Please design the floor that carries the battery of a camera drone and passes the landing loads up to its hub. Datum: hub axis, x to the right, y to the rear.

- Above: four M4 posts at (±66, ±34).
- Below: two 8 mm square bars along y = ±53, with M3 threads at x = ±62.
- Upright beams with inner faces at y = ±57 stand before and behind it.
- Battery: 166 × 54 × 38 mm, 0.8 kg, centred at x = −4 on a 1.5 mm pad. It must not slide lengthwise. Two 16 mm straps hold it at x = ±46.
- A converter board stands on M3 spacers at (−56, −42.5) and (−6, −42.5).
- Lead bundles, 24 × 13 mm with their plugs, drop through at (15, ±37); one is tied underneath at (−38, 39).
- A sounder, 23 mm in diameter, is taped underneath at (18, 0).

A hard landing puts 65 N through each post and 105 N under the battery. We build 200 a year, and every gram flies.

One bent sheet does the whole job. The blank is laser-cut from 1.9 mm 5052-H32 and two lips are folded up on the brake. This alloy takes the 2 mm inside radius; 7075-T6 would crack there.

The lips are 40 mm wide, rise 6.1 mm above the floor and stand 168 mm apart, so the battery has 1 mm of play at each end. They are centred at x = −4 with it.

The floor is 156 × 113.6 mm, which leaves 0.2 mm to each beam. Posts and bars are offset, so the sheet bends between them: 65 N × 15 mm over a 30 mm strip (18 mm³) is 54 MPa, well below the alloy's yield. Across the middle, posts and battery bend it together: 130 N × 15 mm plus 52.5 N × 35.5 mm is 3.8 N m. The 72 mm of floor left beside the three openings (43 mm³) then sees 88 MPa, a little over half the alloy's least yield of 160 MPa.

Strap slots of 20 × 3 mm lie just outside the battery's sides. Three openings of 28 × 30 mm under the battery save about 12 g. The lead windows are 28 × 17 mm, with room for a lining.

The model, in CadQuery:

```python
"""Deck."""

import cadquery as cq

M4_HOLE = 4.3
TIE_SLOT, TIE_PITCH = (6, 3), 7  # two slots leave a bridge for a cable tie
SERVO_BOARD_AT = (-31, -42.5)
SERVO_BOARD_HOLES = 50
POST_X = 66
POST_Y = 34
DECK_L, DECK_T, DECK_BEND_R, LIP_W, LIP_H = 156, 1.9, 2, 40, 8  # a lip at each end of the battery
DROP_X, DROP_Y = 15, 37  # where leads pass down through hub and deck
DECK_WINDOW, DECK_TIE = (28, 17), (-38, 39)
BATTERY, BATTERY_X, BATTERY_PLAY = (166, 54, 38), -4, 1  # off centre, to balance weight on the drone's right
LIP_SPAN = BATTERY[0] + 2 * (BATTERY_PLAY - DECK_BEND_R)  # between the bends of the two lips
STRAP_X = 46
STRAP_W = 16
BAR = 8
BAR_DECK_X = (-62, 62)
BEAM_Y = 57  # inner faces of the cross beams


def rounded_plates(points, length, width, radius):
    """Plates as thick as the deck, with rounded corners."""
    return (
        cq.Workplane("XY")
        .pushPoints(points)
        .rect(length, width)
        .extrude(DECK_T)
        .edges("|Z")
        .fillet(radius)
    )


def battery_windows():
    """Openings under the battery, in the deck and its pad."""
    return rounded_plates([(-54, 0), (-20, 0), (54, 0)], 28, 30, 6)


def lips():
    """A strip under the battery, bent up at both ends."""
    inside = (
        cq.Workplane("XY", origin=(BATTERY_X, 0, DECK_T))
        .box(LIP_SPAN + 2 * DECK_BEND_R, 2 * LIP_W, 2 * LIP_H, centered=(True, True, False))
        .edges("|Y and <Z")
        .fillet(DECK_BEND_R)
    )
    return (
        cq.Workplane("XY", origin=(BATTERY_X, 0, 0))
        .box(LIP_SPAN + 2 * (DECK_BEND_R + DECK_T), LIP_W, LIP_H, centered=(True, True, False))
        .edges("|Y and <Z")
        .fillet(DECK_BEND_R + DECK_T)
        .cut(inside)
    )


drop_windows = rounded_plates([(DROP_X, DROP_Y), (DROP_X, -DROP_Y)], *DECK_WINDOW, 5)
tie_x, tie_y = DECK_TIE
servo_x, servo_y = SERVO_BOARD_AT

deck = (
    rounded_plates([(0, 0)], DECK_L, 2 * BEAM_Y - 0.4, 6)
    .union(lips())
    .cut(battery_windows())
    .cut(drop_windows)
    .rarray(2 * STRAP_X, BATTERY[1] + 3, 2, 2)
    .slot2D(STRAP_W + 4, 3)
    .cutBlind(DECK_T)
    .pushPoints([(tie_x, tie_y - TIE_PITCH / 2), (tie_x, tie_y + TIE_PITCH / 2)])
    .slot2D(*TIE_SLOT)
    .cutBlind(DECK_T)
    .rarray(2 * POST_X, 2 * POST_Y, 2, 2)
    .circle(M4_HOLE / 2)
    .cutBlind(DECK_T)
    .rarray(2 * BAR_DECK_X[1], 2 * BEAM_Y - BAR, 2, 2)
    .circle(1.7)
    .cutBlind(DECK_T)
    .pushPoints([(servo_x - SERVO_BOARD_HOLES / 2, servo_y), (servo_x + SERVO_BOARD_HOLES / 2, servo_y)])
    .circle(1.7)
    .cutBlind(DECK_T)
)

result = deck
```
